This is the outer side plate of the wheeled truck that drives one end of a polishing machine's bridge; 60 are needed a year. With y from the truck's middle and z from the track's underside, it holds two 31.96 wheel axles at y ±299, z 90 (up to 4 kN each), and a 30 drive shaft passes at y 129.2, z 58, which is fitted from outside with its 66 diameter pinion already on. A worm reducer giving 270 N m is bolted to the outer face with M10 screws at y -2.8 and 227.2, z 40 and 116, a roof plate is welded on at z 202, end plates close the truck at y ±383, brackets for a 50 kg cabinet are welded outside, and the rail's top lies at z -11.5.

One flat plate can carry wheels, reducer and cabinet if it is thick enough to thread. I take 20 mm S235, laser-cut to 766 x 194, with the axle holes finished to 32. The M10 threads are then two diameters deep. The reducer's torque puts 270,000 / (4 x 121) = 560 N on each screw, and an axle presses on its hole with 4,000 / (32 x 20) = 6 MPa.

The shaft's hole is 68, so that the 66 pinion goes through with 1 to spare all round. Without that, the pinion would have to be keyed on inside the closed truck.

The lower edge stops at z 8, which leaves 19.5 over the rail. The outline is broken by 0.4 for the hands that reach in here.

CAD program (CadQuery, mm):

```python
"""Truck drive plate."""

import cadquery as cq

EDGE_BREAK = 0.4  # on cut edges that a hand meets, where the piece is too large to tumble

RAIL_TOP = 1010
TRACK_H = 30
MODULE = 3
PINION_TEETH = 20
PINION_R = MODULE * PINION_TEETH / 2
RACK = 30
RACK_SHIM = 1
BEAM_W = 250
BEAM_Y = 1835
BEAM_BACK = BEAM_Y + BEAM_W / 2
PILLOW_PAD = (60, 60, 200)
PILLOW_H = 49.2
TRUCK_Y = 1940
TRUCK_L = 766
TRUCK_H = 202
TRUCK_T = 20
WHEEL_R = 60
WHEEL_YS = (-299, 299)
AXLE_H = TRACK_H + WHEEL_R
AXLE_HOLES = (25, 32)
SHAFT_Y, SHAFT_Z = BEAM_BACK + PILLOW_PAD[1] + PILLOW_H, RAIL_TOP + RACK_SHIM + RACK - MODULE + PINION_R
WORM_BOLTS = [(y, z) for y in (-132, 98) for z in (-18, 58)]


def shifted(points, du, dv):
    return [(p[0] + du, p[1] + dv) for p in points]


SHAFT_IN_TRUCK = (SHAFT_Y - TRUCK_Y, SHAFT_Z - RAIL_TOP)


def truck_side(edge, bottom, axle_d, shaft_hole, tapped_holes):
    part = (
        cq.Workplane("YZ")
        .center(0, (bottom + TRUCK_H) / 2)
        .rect(TRUCK_L, TRUCK_H - bottom)
        .extrude(TRUCK_T / 2, both=True)
        .faces("<X or >X")
        .edges()
        .chamfer(edge)
        .copyWorkplane(cq.Workplane("YZ", origin=(TRUCK_T / 2, 0, 0)))
        .pushPoints([(y, AXLE_H) for y in WHEEL_YS])
        .hole(axle_d)
        .pushPoints([SHAFT_IN_TRUCK])
        .hole(shaft_hole)
    )
    for m, points in tapped_holes.items():
        part = part.pushPoints(points).hole(m)
    return part


result = truck_side(EDGE_BREAK, 8, AXLE_HOLES[1], 68, {10: shifted(WORM_BOLTS, *SHAFT_IN_TRUCK)})
```
